The foot carries a robot arm on a flat plate, with four M8 screws at 45°, 135°, 225° and 315° and two 8 mm pins, standing 8 mm proud, at 90° and 270°, all on a 170 mm circle. Its upper end, 99.7 mm above the plate, takes the first joint's 137.94 mm spigot over 13.5 mm, with twelve radial M5 threads 6.75 mm below that end, every 30° from 7.5°, a 3 mm key at 0° projecting 3.5 mm, and a rubber band over the screws on a 147 mm seat, flush with the 150 mm joint. An M16 x 1.5 cable gland enters at 0°, 12 mm above the plate, three earth terminals and a cable clip need M4 threads inside, the load is up to 580 N m of bending and 330 N m of twist, and 4,000 a year go into IP54 arms within 200 mm across.

The bolts need a wide base and the joint above is 150 mm across, so the foot is a hollow cone, 190 mm wide below and 150 above. Cut from solid bar it would start at 7.6 kg and end near 2.5. At 4,000 a year a forged blank is worth its dies. It is then turned all over and anodised, with the seats of the earth terminals left bare.

Pockets open outward above each bolt, with a round end of 17 mm for the 13 mm head. They leave 24 mm of metal under the head.

The collar is 4.5 mm thick, enough for countersunk M5 heads to stay under the band. A notch takes the key. At 330 N m of twist each of the twelve screws carries about 400 N, even without the key.

A flat is milled for the gland. Inside, a ledge 64 mm up carries the four M4 threads, where a hex key reaches the screws from above.

The foot is screwed down on a closed bead of silicone flange sealant, laid on the clean plate on a circle of about 148 mm, between bore and screws. Without it, water that runs down the screw holes has only 12.75 mm of bare joint to creep through to the wiring, which can't be relied on for IP54. The silicone is a neutral-curing one, as the acid of the common kind attacks copper. Whenever the foot is taken off, both faces are cleaned and the bead is laid anew.

The model, in FreeCAD:

```python
"""Foot."""

import math
import FreeCAD as App
import Part
from FreeCAD import Vector


def sin(degrees):
    return math.sin(math.radians(degrees))


def tan(degrees):
    return math.tan(math.radians(degrees))


SHOULDER_HEIGHT = 180.7
PITCH = {4: 0.7}
CLEARANCE = {5: 5.5, 8: 8.5}
SUNK_HEAD = 2.24  # ISO 10642, in diameters
SEAM_GAP = 1
KEY_D = 3

# base and shoulder
LARGE_R, LARGE_MOUTH, LARGE_BAND, LARGE_BAND_WALL = 75, 80, 13.5, 1.5
LARGE_SPIGOT, LARGE_SCREW, LARGE_SCREWS = 138, 5, 12

FOOT_D, FOOT_RIM, FOOT_CONE = 190, 23, 76
FOOT_HEIGHT = SHOULDER_HEIGHT - LARGE_MOUTH - SEAM_GAP
FOOT_CIRCLE, FOOT_BOLT, FOOT_PAD, FOOT_POCKET_R = 170, 8, 24, 8.5
FOOT_BORE, FOOT_THROAT, FOOT_DOWEL = 136, 120, 8  # a bead of sealant on the plate, on a circle of about 148, runs between bore and screws
EARTH_R, EARTH_Z, EARTH_ANGLES = 54, 64, {"earth": 70, "screen": 290, "bond": 125}  # a screw for each ring terminal, on a ledge in the foot
CLIP_ANGLE = 180
GLAND = 16
GLAND_PITCH = 1.5
GLAND_Z = 12
GLAND_FACE = 94
ORIGIN, X, Y, Z = Vector(0, 0, 0), Vector(1, 0, 0), Vector(0, 1, 0), Vector(0, 0, 1)
FLIP = App.Placement(ORIGIN, App.Rotation(X, 180))


def rounded(points):
    """A closed outline through (x, y) or (x, y, corner radius)."""
    corners = [Vector(p[0], p[1], 0) for p in points]
    bends = []
    for i, p in enumerate(points):
        corner = corners[i]
        if len(p) == 2:
            bends.append([corner])
            continue
        r = p[2]
        back = (corners[i - 1] - corner).normalize()
        ahead = (corners[(i + 1) % len(corners)] - corner).normalize()
        half = math.degrees(back.getAngle(ahead)) / 2
        start = corner + back * (r / tan(half))
        middle = corner + (back + ahead).normalize() * (r / sin(half) - r)
        end = corner + ahead * (r / tan(half))
        bends.append([start, middle, end])
    edges = []
    for i, bend in enumerate(bends):
        edges.append(Part.LineSegment(bends[i - 1][-1], bend[0]).toShape())
        if len(bend) == 3:
            edges.append(Part.Arc(*bend).toShape())
    return Part.Face(Part.Wire(edges))


def half_section(points):
    """The half section of a round piece, through (radius, z)."""
    return rounded(points).rotated(ORIGIN, X, 90)


def drilled(places, d, depth, ream=None, tap=None, tap_depth=0, countersink=None):
    """The metal that drilled holes take away, each entering against the z of its place."""
    r = (ream or d) / 2
    wall = [(r, 0.3)]
    if tap:
        wall = [(tap / 2, 0.3), (tap / 2, -tap_depth), (r, -tap_depth)]
    if countersink:
        wall = [(countersink / 2 + 0.3, 0.3), (r, r - countersink / 2)]
    profile = half_section([(0, 0.3), *wall, (r, -depth), (0, -depth - 0.3 * d)])
    drill = profile.revolve(ORIGIN, Z, 360)
    return [drill.transformed(place.toMatrix()) for place in places]


def tapped(places, m, engaged):
    p = PITCH[m]
    return drilled(places, m - p, engaged + 4 * p, tap=m, tap_depth=engaged + 2 * p)


def reamed(places, d, depth):
    return drilled(places, round(20 * d) / 20 - 0.15, depth, ream=d)


def sunk(places, m, depth):
    return drilled(places, CLEARANCE[m], depth, countersink=SUNK_HEAD * m)


def around(r, z, angles):
    return [App.Placement(ORIGIN, App.Rotation(Z, a)) * App.Placement(Vector(r, 0, z), App.Rotation()) for a in angles]


def spaced(count, first=0.0):
    return [(k + first) * 360 / count for k in range(count)]


def radial(r, z, angles):
    return [place * App.Placement(ORIGIN, App.Rotation(Y, 90)) for place in around(r, z, angles)]


def flipped(places):
    return [place * FLIP for place in places]


def collar_holes():
    places = radial(LARGE_R - LARGE_BAND_WALL, FOOT_HEIGHT - LARGE_BAND / 2, spaced(LARGE_SCREWS, 0.25))
    return sunk(places, LARGE_SCREW, LARGE_R - LARGE_SPIGOT / 2)


FOOT_BOLT_ANGLES, FOOT_DOWEL_ANGLES = spaced(4, 0.5), (90, 270)
EARTH_SEATS = around(EARTH_R, EARTH_Z, EARTH_ANGLES.values())
CLIP_SEAT = around(EARTH_R, EARTH_Z, [CLIP_ANGLE])[0]
GLAND_SEAT = radial(GLAND_FACE, GLAND_Z, [0])[0]


def collar_profile(z):
    """A turned collar that ends at z, from its outside to its shoulder."""
    bore, seat = LARGE_SPIGOT / 2, LARGE_R - LARGE_BAND_WALL
    return [(seat, z - LARGE_BAND), (seat, z), (bore + 0.4, z), (bore, z - 0.4), (bore, z - LARGE_BAND)]


def key_notch(z):
    width, depth = KEY_D + 0.1, LARGE_BAND / 2 + KEY_D / 2 + 0.3
    return Part.makeBox(16, width, depth, Vector(LARGE_SPIGOT / 2 - 8, -width / 2, z - depth))


def foot_profile():
    r, neck = FOOT_D / 2, FOOT_HEIGHT - LARGE_BAND
    return [(FOOT_BORE / 2, 0), (r - 0.5, 0), (r, 0.5), (r, FOOT_RIM, 4), (LARGE_R, FOOT_CONE, 20), (LARGE_R, neck), *collar_profile(FOOT_HEIGHT),
            (FOOT_THROAT / 2, neck), (FOOT_THROAT / 2, EARTH_Z), (EARTH_R - 5, EARTH_Z), (EARTH_R - 5, EARTH_Z - 6), (FOOT_BORE / 2 - 4, EARTH_Z - 12), (FOOT_BORE / 2, FOOT_RIM)]


def foot_pocket():
    """The vee round a bolt that stands on the x axis."""
    tip = FOOT_CIRCLE / 2 - FOOT_POCKET_R / sin(50)
    return [(tip + 30, -30 * tan(50)), (tip + 30, 30 * tan(50)), (tip, 0, FOOT_POCKET_R)]


def foot_holes():
    return [*drilled(around(FOOT_CIRCLE / 2, FOOT_PAD, FOOT_BOLT_ANGLES), CLEARANCE[FOOT_BOLT], FOOT_PAD + 1),
            *reamed(flipped(around(FOOT_CIRCLE / 2, 0, FOOT_DOWEL_ANGLES)), FOOT_DOWEL + 0.05, 10),
            *drilled([GLAND_SEAT], GLAND - GLAND_PITCH, 30, tap=GLAND, tap_depth=12),
            *tapped([*EARTH_SEATS, CLIP_SEAT], 4, 8), *collar_holes()]


foot = half_section(foot_profile()).revolve(ORIGIN, Z, 360)
pocket = rounded(foot_pocket()).extrude(Vector(0, 0, FOOT_HEIGHT)).translated(Vector(0, 0, FOOT_PAD))
for a in FOOT_BOLT_ANGLES:
    foot = foot.cut(pocket.rotated(ORIGIN, Z, a))
foot = foot.cut(Part.makeBox(5, 60, 60, Vector(GLAND_FACE, -30, GLAND_Z - 30)))  # flat under the gland
foot = foot.cut(key_notch(FOOT_HEIGHT))
foot = foot.cut(foot_holes())

result = foot.removeSplitter()
Part.show(result)
```
